We need the cross wall that stands under the rear edge of the water monitor's pedestal, inside a firefighting robot's welded steel tub. Heights are from the ground, widths from the robot's middle.

It is welded to the belly's top face at 123, the side walls' inner faces at ±236 and the underside of the 6 mm rim at 312. The pedestal's rear wall, 100 wide, stands on the rim right above it and presses down with up to 4.5 kN when the jet fires. An 88.9 mm water pipe runs through at height 255. It is laid in from above once the bulkhead stands, before the rim goes on. Cables pass on both sides through bought grommets for 90 × 50 oval slots, centred at ±140 and height 275. Inside the tub it stays dry. 120 a year.

This is a flat wall with holes, so I laser cut it from 5 mm S235, which welds to the rest of the tub without fuss.

The pipe comes from above, so its passage can't be a closed hole. I make it a U-shaped saddle, 90.9 wide and open at the top, which leaves 1 mm round the pipe. That takes away the metal under the middle of the pedestal, and the rim has to carry the load to the shoulders on either side. The narrowest part of each shoulder lies between saddle and cable slot and is 49.5 mm wide. A jet fired to one side can put the whole 4.5 kN on one shoulder, which gives 4,500 / (49.5 × 5) = 18.2 MPa. The pedestal reaches only 4.5 mm past the saddle, so this load comes down about 22 mm off the shoulder's middle and adds 4,500 × 22 × 6 / (5 × 49.5²) = 48.5 MPa of bending. That makes 67 MPa at the saddle's edge, against a yield strength of 235 MPa, so the plate has plenty left.

The two cable slots are 90 × 50 with round ends, to suit the grommets. All four outer corners are cut back by 10 mm, so the plate clears the weld seams that run along the tub's inner corners.

CAD program (build123d, mm):

```python
"""Rear bulkhead."""

from math import radians, sin, tan
from build123d import *

SIDES = (-1, 1)  # left, right
WALL_X = 236
BELLY_T = 3
FLOOR_Z = 120
RIM_Z = 312
BULKHEAD_T = 5
BULKHEAD_PORT, PORT_SIZE = (140, 275), (90, 50)  # cable way: its middle's x and height, then its width and height
FEED_D = 88.9
FEED_Z = 255


def trimmed(a, b, c, by):
    """The two points that lie `by` from corner b toward a and toward c."""
    return [b + (p - b).normalized() * by for p in (a, c)]


def outline(corners, plane=Plane.XY, chamfers=False):
    """A closed outline. A third number at a corner is its radius, or its chamfer."""
    points, runs = [Vector(c[0], c[1]) for c in corners], []
    for k, corner in enumerate(corners):
        a, b, c = points[k - 1], points[k], points[(k + 1) % len(points)]
        size = corner[2] if len(corner) > 2 else 0
        half = radians((a - b).get_angle(c - b)) / 2
        if not size:
            runs.append([b])
        elif chamfers:
            runs.append(trimmed(a, b, c, size))
        else:
            start, end = trimmed(a, b, c, size / tan(half))
            runs.append([start, b + ((start + end) / 2 - b).normalized() * (size / sin(half) - size), end])
    with BuildSketch(plane) as sketch:
        with BuildLine():
            for before, run in zip(runs[-1:] + runs, runs):
                if (before[-1] - run[0]).length > 1e-6:
                    Line(before[-1], run[0])
                if len(run) == 2:
                    Line(*run)
                if len(run) == 3:
                    ThreePointArc(*run)
        make_face()
    return sketch.sketch


def bulkhead_sketch():
    """x across and y up, with the corners cut back for the tub's welds."""
    floor = FLOOR_Z + BELLY_T
    with BuildSketch() as sketch:
        add(outline([(-WALL_X, floor, 10), (WALL_X, floor, 10), (WALL_X, RIM_Z, 10), (-WALL_X, RIM_Z, 10)], chamfers=True))
        with Locations(*((s * BULKHEAD_PORT[0], BULKHEAD_PORT[1]) for s in SIDES)):
            SlotOverall(*PORT_SIZE, mode=Mode.SUBTRACT)
    return sketch.sketch


with BuildPart() as bulkhead:
    with BuildSketch():
        add(bulkhead_sketch())
        with Locations((0, FEED_Z + 50)):
            SlotCenterToCenter(100, FEED_D + 2, rotation=90, mode=Mode.SUBTRACT)  # saddle of the feed pipe
    extrude(amount=BULKHEAD_T)

result = bulkhead.part
```
